The crimping head of a bench machine hangs on a bolt and is kept from tilting by a cross pin 53 mm behind that bolt and 4.5 mm lower. The pin sits in 8.10 mm reamed holes in two cheeks, each 3.04 mm thick and up to 0.15 mm more, with inner faces 15.3 mm apart, and between them two 3 mm side plates, with their middles 4.55 mm either side of the centre, fork over it with slots 8.4 mm wide, so that the head can be drawn off forward while the pin stays in place. The 3.45 kN pull of the toggle passes up to 27.5 mm above the bolt and so loads the pin with 1.8 kN across its axis, 25 times a minute; the air is dry, and 1,000 machines a year take one each.

A plain headed pin does this, held by a size 6 DIN 6799 clip, since nothing pushes it endways. It is turned from 42CrMo4, hardened to 48 HRC, ground and blackened. The hard surface matters because the flat sides of the forks touch the round pin only along a line, and slide over it whenever the head is removed.

The diameter is 8.07 mm, which gives 0.03 mm of play in the cheeks. The load is 3.45 × 27.5 / 53 = 1.8 kN, half from each side plate. Each half acts 4.62 mm from the middle of its cheek, so the bending stress is 900 × 4.62 / 51.6 = 81 MPa.

The grip is 21.68 mm, enough for two cheeks at their thickest, and the clip's groove starts 0.2 mm beyond it. The head is 10.6 mm across and 1.2 mm thick. A shallow undercut below it lets the grinding wheel run out, so the head sits flat on the cheek.

CAD program (FreeCAD, mm):

```python
"""Rear pin."""

import FreeCAD as App
import Part
from FreeCAD import Vector

LARGE_CLIP = 6
PIN_PLAY, SHEET_SCATTER = 0.03, 0.15
EDGE = 0.3
WASHER_T = 1.6  # ISO 7089 M8 and ISO 7092 M6
LINK_GAP = 6.1
SIDE_T = 3
CHEEK_T = 3.04
SIDE_IN = LINK_GAP / 2
SIDE_OUT = SIDE_IN + SIDE_T
CHEEK_IN = SIDE_OUT + WASHER_T
CHEEK_OUT = CHEEK_IN + CHEEK_T
HEAD_HOLE = 8.1
PIN_HEAD_T, PIN_HEAD_RIM, PIN_END, PIN_END_PLAY, CLIP_GROOVE_W = 1.2, 1.25, 1.2, 0.2, 0.75
UNDERCUT_W, UNDERCUT = 0.8, 0.15  # the grinding wheel runs out under each pin's head
REAR_PIN_SIZES = (HEAD_HOLE, 2 * (CHEEK_OUT + SHEET_SCATTER), LARGE_CLIP)


def pin_length(grip):
    return grip + PIN_END_PLAY + CLIP_GROOVE_W + PIN_END


def headed_pin(d, grip, clip):
    """The head stands on z = 0; the groove for a DIN 6799 clip lies past the grip."""
    radius = (d - PIN_PLAY) / 2
    groove_top = -grip - PIN_END_PLAY
    head = Part.makeCylinder(d / 2 + PIN_HEAD_RIM, PIN_HEAD_T)
    undercut = Part.makeCylinder(d / 2 - UNDERCUT, UNDERCUT_W, Vector(0, 0, -UNDERCUT_W))
    shank = Part.makeCylinder(radius, -UNDERCUT_W - groove_top, Vector(0, 0, groove_top))
    groove = Part.makeCylinder(clip / 2, CLIP_GROOVE_W, Vector(0, 0, groove_top - CLIP_GROOVE_W))
    end = Part.makeCylinder(radius, PIN_END, Vector(0, 0, -pin_length(grip)))
    pin = head.multiFuse([undercut, shank, groove, end]).removeSplitter()
    ends = sorted(pin.Edges, key=lambda e: e.CenterOfMass.z)
    return pin.makeChamfer(EDGE, [ends[0], ends[-1]])


result = headed_pin(*REAR_PIN_SIZES)
Part.show(result)
```
